On this toy the car's left flank, door and front arch in one, rides on a robot arm and swings out when the robot rises.

Coordinates: x left from the centre plane, y rearward from mid-wheelbase, z up from the floor.

The neighbouring body panels end along (y, z): (−63.1, 38.5), (−60.2, 42), (23.2, 49.2), (30, 40.6), (26.8, 25), (23.2, 18.6), (18.4, 14.4). The rear body's lower edge beside the panel is at z 11.6, and the panel's is to line up with it. The car's flank lies near x 39 to 41. A front wheel of 15.2 mm radius sits at (−59, 17) and moves with the panel.

The arm's outer face is at x 31, with 2.5 mm screw holes at (−31, 31) and (−13, 32.5) for 2.3 by 8 mm tapping screws; the arm is 2 mm thick.

On the robot's body the panel moves without turning, on 40 mm links: at first 30 degrees rearward of straight out, later up to 73. Meanwhile the body tips up about (53, 57), at first 1.8 degrees per millimetre outward. The panel must clear the fixed rear body. Children will grab it. It is white, glossy and in full view; 200,000 a year.

The way out decides the rear edge. As the body starts to tip, the upper rear corner moves about as far up as out, and slightly back. The edge slopes there, so a square one would catch on the rear body. I bevel it so that its face runs nearly along that motion, about 39 degrees rearward in plan. Lower down, the tipping draws the edge forward and free.

Elsewhere it stands 0.6 mm inside its neighbours' edges, for an even seam. The arch clears the tyre by at least 1 mm; that gap stays constant, since both ride on the arm.

The shell is white ABS, 1.4 mm thick, injection moulded with a polished cavity for the outside. It draws sideways in one pull. A lip round the arch stiffens its thin front end. A solid lip would make the wall up to about 2.7 mm thick there, and it would sink visibly under the gloss. So the lip is hollowed from behind, by up to 1.3 mm, and the wall stays 1.4 mm.

Two bosses, 4.8 mm across, reach in to the arm at x 31. Their pilot holes are 6.5 mm deep for the 6 mm of thread that passes the arm, so the screws stay hidden and do not break through. Door lines, vent and gills are 0.4 mm deep. Where the front gill runs onto the slope of the lip, its depth is taken from the lip's own face; taken from the flank, it would leave only about 0.3 mm of wall behind it.

CAD program (build123d, mm):

```python
"""Left side panel."""

import functools
import math
from build123d import *

WALL = 1.4
DRAFT = 1
SEAM = 0.6  # between closed panels
AXLE_Y = 59
FRONT_Z = 17  # the front wheels hang clear of the floor
DOOR_ROWS = [
    (-70, 0, (40.8, 6), (40.5, 13.6), (40, 15), (39.8, 19), (39.6, 26), (39.4, 31), (39.3, 32.5), (38.3, 37.5), (36.3, 41.6), (33, 45)),
    (-48, 0, (40.8, 6), (40.5, 13.6), (39.9, 15), (39.7, 19), (39.4, 26), (39.2, 33.5), (39.3, 35), (38.6, 39.5), (37, 43.9), (34, 47.5)),
    (-30, 0, (40.8, 6), (40.5, 13.7), (39.7, 15.2), (39.3, 19), (38.7, 26), (38.7, 34.8), (39.3, 36.3), (38.6, 40.6), (37.2, 45), (34.6, 49)),
    (-2, 0, (40.8, 6), (40.5, 13.9), (39.6, 15.5), (39.1, 19.5), (38.3, 27), (38.4, 36.4), (39.2, 37.9), (38.6, 42.4), (37.4, 46.8), (35.2, 51)),
    (30, 0, (40.8, 6), (40.5, 14), (39.7, 16), (39.4, 20), (39.2, 28), (39, 38.2), (39.2, 39.7), (38.7, 44.6), (37.5, 49.6), (35.2, 54)),
]
DOOR_CREASES = (1, 2, 5, 6)
SILL_Z = 11.6
DOOR_EDGE = [(-63.4, 0), (-63.1, 38.5, 5), (-60.2, 42, 5), (23.2, 49.2), (30, 40.6, 8), (26.8, 25, 25), (23.2, 18.6, 6), (18.4, 14.4), (19.6, 11), (19.6, 0)]
DOOR_ARCH = [(-75.8, 0), (-75.8, FRONT_Z), [(-AXLE_Y, 33.3)], (-42.2, FRONT_Z), (-42.6, 0)]
VENT_LINE = [(-32.2, 31), (-31.1, 23.3), (-36.6, 22), (-36.8, 15.6), (-36, 15.6), (-35.8, 21.3), (-30.1, 22.7), (-31.3, 31)]
DOOR_LINE = [(-23.8, 42), (-23, 26), (-20.7, 15.7), (16.6, 16), (16.6, 16.7), (-20, 16.4), (-22.2, 26), (-23, 42)]
FLARE_X = 40.7
PILOT = 1.8
BOSS = 4.6
SHOULDER_X = 10
ARM_LINK_L = 40
ARM_LINK_ANGLE = 30
ARM_OUT = math.sin(math.radians(ARM_LINK_ANGLE))
ARM_X = SHOULDER_X + ARM_LINK_L * ARM_OUT
ARM_T = 2
DOOR_SCREWS = [(-31, 31), (-13, 32.5)]


def flat(axis, at):
    """The sketch plane across that axis: (y, z) for "x", (x, z) for "y" and (x, y) for "z"."""
    return {"x": Plane.YZ.offset(at), "y": Plane.XZ.offset(-at), "z": Plane.XY.offset(at)}[axis]


def outline(points, grow=0):
    """A face through corners (u, v), rounded corners (u, v, radius) and points [(u, v)] on an arc."""
    spots = [Vector(*(p[0] if isinstance(p, list) else p[:2])) for p in points]
    if sum(a.cross(b).Z for a, b in zip(spots, spots[1:] + spots)) < 0:
        points, spots = points[::-1], spots[::-1]
    runs = []
    for k, (p, at) in enumerate(zip(points, spots)):
        if len(p) == 3:
            a, b = (spots[k - 1] - at).normalized(), (spots[(k + 1) % len(spots)] - at).normalized()
            half = math.radians(a.get_angle(b)) / 2
            runs += [(at + a * p[2] / math.tan(half), False), (at + (a + b).normalized() * p[2] * (1 / math.sin(half) - 1), True), (at + b * p[2] / math.tan(half), False)]
        else:
            runs.append((at, isinstance(p, list)))
    edges = []
    for k, (at, on_arc) in enumerate(runs):
        after, arc_next = runs[(k + 1) % len(runs)]
        if on_arc:
            edges.append(Edge.make_three_point_arc(runs[k - 1][0], at, after))
        elif not arc_next:
            edges.append(Edge.make_line(at, after))
    wire = Wire(edges)
    return Face(wire.offset_2d(grow, kind=Kind.INTERSECTION) if grow else wire)


def prism(axis, points, start, end, draft=0, grow=0):
    """An outline extruded along an axis; with draft it narrows from start to end."""
    face = flat(axis, start) * outline(points, grow)
    way = Vector(*(end - start if a == axis else 0 for a in "xyz"))
    face = face if face.normal_at().dot(way) > 0 else -face
    return Solid.extrude_taper(face, way, draft) if draft else Solid.extrude(face, way)


def rod(axis, centre, d, start, end, draft=0):
    """A round boss or hole of diameter d at start; with draft it narrows toward end."""
    plane = Plane(flat(axis, start).from_local_coords(centre), z_dir=[end - start if a == axis else 0 for a in "xyz"])
    length = abs(end - start)
    return Solid.make_cone(d / 2, d / 2 - length * math.tan(math.radians(draft)), length, plane) if draft else Solid.make_cylinder(d / 2, length, plane)


def box(u0, u1, v0, v1, r=0):
    return [(u, v, r) if r else (u, v) for u, v in ((u0, v0), (u1, v0), (u1, v1), (u0, v1))]


def pilot(axis, centre, start, end):
    return rod(axis, centre, PILOT + 0.04, start, end, 0.5)


def smooth(rows, step):
    """Rows at even steps of their first number, on curves that pass through the given ones and never overshoot them."""
    gaps = [b[0] - a[0] for a, b in zip(rows, rows[1:])]
    rates = [[(v - u) / h for u, v in zip(a, b)] for a, b, h in zip(rows, rows[1:], gaps)]
    slopes = [rates[0], *([2 * p * q / (p + q) if p * q > 0 else 0 for p, q in zip(a, b)] for a, b in zip(rates, rates[1:])), rates[-1]]
    out, count = [], round(sum(gaps) / step)
    for i in range(count + 1):
        s, k = i * sum(gaps) / count, 0
        while k < len(gaps) - 1 and s > gaps[k]:
            s, k = s - gaps[k], k + 1
        t, h = s / gaps[k], gaps[k]
        out.append([(1 + 2 * t) * (1 - t) ** 2 * a + t * (1 - t) ** 2 * h * p + t * t * (3 - 2 * t) * b + t * t * (t - 1) * h * q for a, b, p, q in zip(rows[k], rows[k + 1], slopes[k], slopes[k + 1])])
    return out


def skin(rows, creases, depth, kind, step=6.5):
    """The solid that lies `depth` under a skin. kind: "bow" runs round an end of the car and back along the other side, "arch" spans it, "side" is one flank."""
    if kind == "bow":
        rows = rows + [(r[0], 2 * rows[-1][1] - r[1], *r[2:]) for r in rows[-2::-1]]
    if kind == "arch":
        last = 2 * (len(rows[0]) - 3)
        rows = [(*r, *((-x, z) for x, z in r[-2:1:-1])) for r in rows]
        creases = (*creases, *(last - c for c in creases[::-1]))
    run, table = 0, []
    for before, r in zip([rows[0], *rows], rows):
        run += abs(r[0] - before[0]) + 35 * math.radians(abs(r[1] - before[1]))
        table.append([run, r[0], r[1], *(v for p in r[2:] for v in p)])
    ends = [0, *creases, len(rows[0]) - 3]
    counts = [1 if b - a == 1 else b - a + 2 for a, b in zip(ends, ends[1:])]
    marks = [sum(counts[:k]) for k in range(len(counts) + 1)]
    planes, net = [], []
    for r in smooth(table, step):
        out = Vector(math.cos(math.radians(r[2])), math.sin(math.radians(r[2])))
        planes.append(Plane((0, r[1], 0), x_dir=out, z_dir=out.cross(Vector(0, 0, 1))))
        given = [planes[-1].from_local_coords(p) for p in zip(r[3::2], r[4::2])]
        curves = [Edge.make_spline(given[a:b + 1]) for a, b in zip(ends, ends[1:])]
        net.append([given[0], *(curve @ ((k + 1) / n) for curve, n in zip(curves, counts) for k in range(n))])
    wires = []
    for i, (plane, points) in enumerate(zip(planes, net)):
        sunk = []
        for j, p in enumerate(points):
            way = (points[min(j + 1, len(points) - 1)] - points[max(j - 1, 0)]).normalized()
            inward = plane.z_dir.cross(way)
            normal = way.cross(net[min(i + 1, len(net) - 1)][j] - net[max(i - 1, 0)][j]).normalized()
            sunk.append(p + inward * depth / max(abs(normal.dot(inward)), 0.7))
        first, last = (plane.to_local_coords(p) for p in (sunk[0], sunk[-1]))
        low = min(first.Y, last.Y) - 4 - depth
        corners = [(last.X, low), (first.X, low)] if kind == "arch" else [(last.X - 1 - depth / 4, last.Y), (last.X - 1 - depth / 4, low), (first.X, low)]
        corners = [sunk[-1], *(plane.from_local_coords(c) for c in corners), sunk[0]]
        edges = [Edge.make_spline(sunk[a:b + 1], parameters=list(range(b - a + 1))) if b - a > 1 else Edge.make_line(sunk[a], sunk[b]) for a, b in zip(marks, marks[1:])]
        wires.append(Wire(edges + [Edge.make_line(a, b) for a, b in zip(corners, corners[1:])]))
    return Solid.make_loft(wires)


@functools.cache
def door_skin(depth):
    return skin(DOOR_ROWS, DOOR_CREASES, depth, "side", 14)


def flare(y, z, r):
    """The lip round a wheel arch."""
    arch = lambda x, r: flat("x", x) * outline([(y - r - 0.7, 6), (y - r, z + 1), [(y, z + r)], (y + r, z + 1), (y + r + 0.7, 6)]).outer_wire()
    return Solid.make_loft([arch(36.2, r + 9), arch(FLARE_X, r + 2).rotate(Axis((FLARE_X, 0, 24), (0, 1, 0)), -DRAFT)], ruled=True)


def door_lip(depth):
    """The solid that lies `depth` under the lip of the front arch; the smaller radius keeps that depth square to its slope."""
    return flare(-AXLE_Y, 16.5, 16.8 - 0.29 * depth).moved(Pos(X=-depth))


def door_way(grow=0):
    return prism("x", DOOR_EDGE, -50, 50, grow=grow)


PANEL_BEVEL = Plane((37.5, 22.6, 48.4), z_dir=(-0.7, 0.85, 0.5))

with BuildPart() as door:
    add(door_skin(0))
    add(door_lip(0))
    add(door_way(-SEAM) & prism("x", [(-70, SILL_Z), (40, SILL_Z), (40, 37), (21, 50.4), (-70, 50.4)], 20, 50), mode=Mode.INTERSECT)
    add(prism("x", DOOR_ARCH, 20, 50), mode=Mode.SUBTRACT)
    # Gills above the wheel, the vent behind it, and the lines of the door
    lines = [*([(y, 35.8), (y + 2.4, 35.8), (y + 3.2, 40.4), (y + 0.8, 40.4)] for y in (-56, -51)), VENT_LINE, DOOR_LINE]
    add([prism("x", line, 30, 50) - [door_skin(0.4), door_lip(0.4)] for line in lines], mode=Mode.SUBTRACT)
    add([door_skin(WALL), door_lip(WALL)], mode=Mode.SUBTRACT)  # the lip is hollow too, so that it does not sink
    add(prism("x", box(-80, 40, 0, 60), 20, 34), mode=Mode.SUBTRACT)
    split(bisect_by=PANEL_BEVEL, keep=Keep.BOTTOM)  # a bevel lets it slip out past the rear body
    face = ARM_X + ARM_T / 2
    add([rod("x", at, BOSS + 0.2, 38.1, face, 0.5) - pilot("x", at, face, 37.5) for at in DOOR_SCREWS])

result = door.part
```
